Please design the pivot for the swinging end stop of a robot's base axis. The stop's hub is 40 mm high and 46 wide. It turns ±20° on your pin and must not lift off. The pin stands upright in an iron boss 46 mm across, whose top face is the datum. The boss offers 60 mm of depth, with a vent hole below. Both holes will be bored to suit your diameter.

When the axis runs into the stop at its peak torque, the blow lands high on the stop and the support sits low. That puts a bending moment of about 1.4 kN m on the pin at the boss face, with a net side force of 18 kN. It moves rarely and may run dry. 200 a year.

Bending at the boss face decides the diameter. At 32 mm the section modulus is π × 32³ / 32 = 3,217 mm³, so 1.4 kN m gives 435 MPa. That calls for hardened and tempered 42CrMo4; plain carbon steel of this thickness would yield. A 32 mm pin also leaves 7 mm of iron round it in the 46 mm boss.

The pin uses all 60 mm of depth. About mid-depth the moment and side force make at most 1.4 + 18 × 0.03 = 1.94 kN m, which with the side force itself presses on the iron with about 110 MPa at the ends. It is ground to 32.04 for a press fit in a 32 mm bore, so nothing has to be screwed or locked.

A 38 mm head keeps the hub down. Its underside stands 40.4 above the boss, which leaves the 40 mm hub free to turn. The shank has one diameter throughout, so after turning and hardening it is ground in a single pass. A 1 mm chamfer starts the press.

The model, in build123d:

```python
"""Stop pin."""

from typing import NamedTuple
from build123d import *

class Turned(NamedTuple):
    """A round piece from z = start upward, in steps of (diameter, up to z)."""
    start: float
    outside: list
    inside: list = ()
    grooves: list = ()  # diameter, from z, to z
    edge: float = 0.5
    reliefs: list = ()  # grooves in the bore


PRESS_SMALL = 0.04
PIVOT_D = 32
PIVOT_SUNK = 60
SWING_HIGH = 40
SWING_PLAY = 0.4
PIVOT = Turned(-PIVOT_SUNK, [(PIVOT_D + PRESS_SMALL, SWING_HIGH + SWING_PLAY), (38, SWING_HIGH + 4)], edge=1)


def spun(profile, face=Plane.XY, rounds=()):
    """A solid of revolution about the face's z from (radius, z) corners; rounds gives (corner, radius)."""
    with BuildPart() as solid:
        with BuildSketch(Plane(face.origin, face.x_dir, -face.y_dir)) as half:
            outline(profile, rounds)
        revolve(axis=Axis(face.origin, face.z_dir))
    return solid.part


def outline(points, rounds=()):
    """Adds a polygon to the sketch in hand, with the listed corners rounded."""
    shape = Face(Wire.make_polygon([(x, y, 0) for x, y in points]))
    for k, radius in rounds:
        shape = shape.fillet_2d(radius, [shape.vertices().sort_by_distance((*points[k], 0))[0]])
    add(shape)


def post(face, d, low, high):
    return Solid.make_cylinder(d / 2, high - low, face.offset(low))


def contour(start, steps, edge, side=1):
    """The (radius, z) corners of a row of steps with their edges broken; side is -1 in a bore."""
    points = []
    for k, (d, end) in enumerate(steps):
        before, after = (min(edge, side * (d - steps[n][0]) / 4) if 0 <= n < len(steps) else edge for n in (k - 1, k + 1))
        r, turned_to = d / 2, side > 0 or d > 12  # smaller holes are only drilled
        points += [(r - side * before, start), (r, start + before)] if turned_to and before > 0.1 else [(r, start)]
        points += [(r, end - after), (r - side * after, end)] if turned_to and after > 0.1 else [(r, end)]
        start = end
    return points


piece = PIVOT

inside = piece.inside or [(0, piece.outside[-1][1])]
with BuildPart() as solid:
    add(spun(contour(piece.start, piece.outside, piece.edge) + contour(piece.start, inside, piece.edge, -1)[::-1]))
    for d, low, high in piece.grooves:
        top = max(size for size, end in piece.outside if low < end) / 2
        add(spun([(d / 2, low), (top + 1, low), (top + 1, high), (d / 2, high)]), mode=Mode.SUBTRACT)
    for d, low, high in piece.reliefs:
        add(post(Plane.XY, d, low, high), mode=Mode.SUBTRACT)

result = solid.part
```
